- Job: passes a stepper motor's torque, up to 0.9 N m, to an insulating coupling piece.
- Datum: the end of the motor shaft, z = 0, measured towards the motor. The shaft is 6.35 mm across, with a flat 0.55 mm deep from z = 0 to 15. The motor's pilot face is at z = 19.
- The coupling piece is 18 mm across. Its tongue, 3.9 mm thick, reaches from z = -2 to 6 and straddles the shaft through an 8 mm hole. It needs 2 mm of end play towards the motor.
- Motor and hub are lowered together onto the tongue out of sight, up to 2 mm to one side.
- Live metal at up to 15 kV stands at z = -42. The hub is at ground and must not come nearer than 35 mm.
- Room: a tube of 38.2 mm bore, in air at up to 105 °C.
- 300 a year.

The hub has a slot at one end and a clamp at the other, within the 19 mm of free shaft. It is 17 mm long, which leaves 2 mm to the pilot.

Free-machining stainless 303 suits a small turned part with a thread, and needs no plating. The diameter of 18 mm matches the coupling piece, so the tongue bears over its full length.

The slot is 4 mm wide and 8 mm deep. The tongue enters by 6 mm, so the 2 mm of end play remains. The slot's mouth opens by 1 mm on each side, which with a like chamfer on the tongue covers a start 2 mm aside.

Above the slot, 9 mm of the 6.35 mm bore holds the shaft. An M4 thread for a set screw lies there at z = 12, over the flat.

The hub's end is flush with the shaft's, 42 mm from the live metal. Its lower rim is rounded to 1 mm against corona.

CAD program (build123d, mm):

```python
"""Motor hub."""

from build123d import *

EDGE = 0.5
M4 = 4
COUPLING_D = 18
SLOT_W = 4
LEAD_IN = 1
RIM_R = 1
HUB_H = 17
HUB_SLOT = 8
SET_Z = 12
SHAFT_D = 6.35
ON_BASE = (Align.CENTER, Align.CENTER, Align.MIN)
CUT = Mode.SUBTRACT


def disc(d, z0, z1, mode=Mode.ADD):
    """A round step or bore on the axis of the piece being built."""
    with Locations((0, 0, z0)):
        Cylinder(d / 2, z1 - z0, align=ON_BASE, mode=mode)


def rims(piece, *places):
    """The circular edges at these (diameter, height)."""
    return [e for e in piece.edges().filter_by(GeomType.CIRCLE)
            if any(abs(2 * e.radius - d) < 0.01 and abs(e.arc_center.Z - z) < 0.01 for d, z in places)]


def across(z):
    """The plane of a hole that crosses the axis along y, at this height."""
    return Plane.XZ.shift_origin((0, 0, z))


with BuildPart() as p:
    disc(COUPLING_D, 0, HUB_H)
    disc(SHAFT_D, 0, HUB_H, CUT)
    chamfer(rims(p, (COUPLING_D, HUB_H)), EDGE)
    fillet(rims(p, (COUPLING_D, 0)), RIM_R)
    with BuildSketch(across(0)):
        Rectangle(SLOT_W, 2 * HUB_SLOT)
        RegularPolygon(SLOT_W / 2 + LEAD_IN, 4)
    extrude(amount=COUPLING_D, both=True, mode=CUT)
    with Locations(Location((0, 0, SET_Z), (0, 90, 0))):
        disc(M4, 0, COUPLING_D, CUT)

result = p.part
```
